A vibrating ceramic plate, 8 × 18 × 3 mm, must be held so that its tip follows a friction strip through 0.2 mm of wear with at least 8 N of force, yet stays stiff along the strip against 2.4 N. From the plate's centre, x pointing away from the strip and y along it, 0.5 mm pads bear at x 4 (y ±4.5) and at y 9, and a 0.85 mm rubber pad at y −9; two springs at y ±2.2, 2.3 mm across, 6 mm long and 1.6 N/mm, push from x 11.2 with 4.8 N each. Two M2 screws at (5.6, 15) and (9.6, 15) hold it to a floor at z −2.5, under a board at z 2.3; walls stand at x 11.5 by the springs, 13.5 elsewhere, and y ±12, or 20.5 beyond x 1.8. It must go in clear of the strip; 300 a year.

One direction must be soft and the other stiff, without play. I make cradle, two leaves and foot in one piece. It is milled and drilled while solid, then wire erosion cuts the profile, so no cutter pushes on the leaves.

The leaves are 0.15 mm thick and 4 mm high, with free lengths of 7.6 and 10.8 mm. Ebt³/L³ gives 3 N/mm toward the strip. With the springs, 0.2 mm of wear costs 0.2 × 6.2 = 1.2 N and leaves 8.4 N. Along the strip the leaves work endwise.

The foot folds back between them to save length. Only its sole touches the floor; the cradle floats 0.5 mm above. The foot's slots allow 0.5 mm each way, to set the tip against the strip.

The springs sit in 2.5 mm bores behind the plate. The set screws behind them limit a knock to about 0.55 mm, which would bend the short leaf to 307 MPa; 7075 stands that and 6061 doesn't.

CAD program (build123d, mm):

```python
"""Motor holder. x = y = 0 is the plate's centre; z = 0 is the cradle's underside, 2 mm below that centre."""

from build123d import *

TRAVEL = 30
GAP = 0.3  # the set screws' outer ends lie so far inside the wall's outer face
SIDES = (-1, 1)
M2 = 2
M1_6 = 1.6
CLEAR = {M2: 2.2, M1_6: 1.8}
SET_SCREW_L = 3
FLOOR_Z = 3
RACE_Z = 5.5
CARRIAGE_W = 20
TABLE_W = 36
BASE_W = 49
LEFT = -TABLE_W / 2
RIGHT = LEFT + BASE_W
STRIP = (1, TRAVEL + 4, 3.6)
TIP_H = 1.5
PLATE_W = 8
PLATE_L = 18
TIP_X = CARRIAGE_W / 2 + STRIP[0] + TIP_H
PLATE_X = TIP_X + PLATE_W / 2
SUPPORT_T = 0.5
RUBBER_FITTED = 0.85
SEAT_X, SEAT_Y = PLATE_W / 2 + SUPPORT_T, (-PLATE_L / 2 - RUBBER_FITTED, PLATE_L / 2 + SUPPORT_T)
HOLDER_T, HOLDER_R = 4, 0.2
HOLDER_Z = RACE_Z - HOLDER_T / 2
CRADLE_X, CRADLE_L = (-3.5, 7), 23
HOLDER_SLIDE = 0.5  # each way in the foot's slots: it goes in clear of the strip, and is tightened where the tip touches
STEM_END, STEM_L, HEEL_Y = 10.9, 8.6, (6.3, 8.3)
LEAF_X, LEAF_T = (2.9, 12.3), 0.15
ANCHOR_X, ANCHOR_Y = (2.4, 12.8), (19.1, 19.9)  # the bar in which the leaves end
FOOT_X, FOOT_Y = (3.5, 11.7), (12.4, ANCHOR_Y[1])  # between the leaves; it alone touches the floor
FOOT_RECESS_X, FOOT_RECESS_Y, FOOT_RECESS_R, FOOT_SEAT_Z = (3.1, 12.1), (11.7, 17.2), 1.3, 5.2  # takes the screws' heads
HOLDER_SCREWS = [(PLATE_X + sum(FOOT_X) / 2 + side * 2, 15) for side in SIDES]
FOOT_SLOT = M2 + 2 * HOLDER_SLIDE
SPRING_FITTED = 6
SPRING_Y, SPRING_BORE = 2.2, 2.5
SET_SCREW_X = RIGHT - GAP
SPRING_X = SET_SCREW_X - SET_SCREW_L - SPRING_FITTED


def span(size):
    return -size / 2, size / 2


def patch(xs, ys, radius=0):
    """A rectangle between two x and two y."""
    with BuildSketch() as sketch:
        with Locations((sum(xs) / 2, sum(ys) / 2)):
            Rectangle(abs(xs[1] - xs[0]), abs(ys[1] - ys[0]))
        if radius:
            fillet(sketch.vertices(), radius)
    return sketch.face()


FOOT_RECESS = patch(FOOT_RECESS_X, FOOT_RECESS_Y, FOOT_RECESS_R)
SOLE = patch(FOOT_X, FOOT_Y, HOLDER_R)


def holder_profile():
    with BuildSketch() as sketch:
        add(patch(CRADLE_X, span(CRADLE_L)))
        add(patch((CRADLE_X[0], SEAT_X), SEAT_Y), mode=Mode.SUBTRACT)
        add([patch((CRADLE_X[1], STEM_END), (-STEM_L / 2, HEEL_Y[1])), patch((STEM_END, ANCHOR_X[1]), HEEL_Y)])
        for x, root in zip(LEAF_X, (CRADLE_L / 2, HEEL_Y[1])):
            add(patch((x - LEAF_T / 2, x + LEAF_T / 2), (root, ANCHOR_Y[0])))
        add([patch(ANCHOR_X, ANCHOR_Y), patch(FOOT_X, FOOT_Y)])
    return sketch.face()


with BuildPart() as holder:
    with BuildSketch() as plan:
        add(holder_profile())
        fillet(plan.vertices(), HOLDER_R)
    extrude(amount=HOLDER_T)
    extrude(SOLE, FLOOR_Z - HOLDER_Z)
    with BuildSketch(Plane.XY.offset(FOOT_SEAT_Z - HOLDER_Z)):
        add(FOOT_RECESS)
    extrude(amount=HOLDER_T, mode=Mode.SUBTRACT)
    with BuildSketch(), Locations((-PLATE_X, 0)), Locations(HOLDER_SCREWS):
        SlotOverall(FOOT_SLOT, CLEAR[M2])
    extrude(amount=HOLDER_T, both=True, mode=Mode.SUBTRACT)
    with BuildSketch(Plane.YZ.offset(SPRING_X - PLATE_X)):
        with Locations([(side * SPRING_Y, HOLDER_T / 2) for side in SIDES]):
            Circle(SPRING_BORE / 2)
    extrude(amount=SPRING_FITTED, mode=Mode.SUBTRACT)

result = holder.part
```
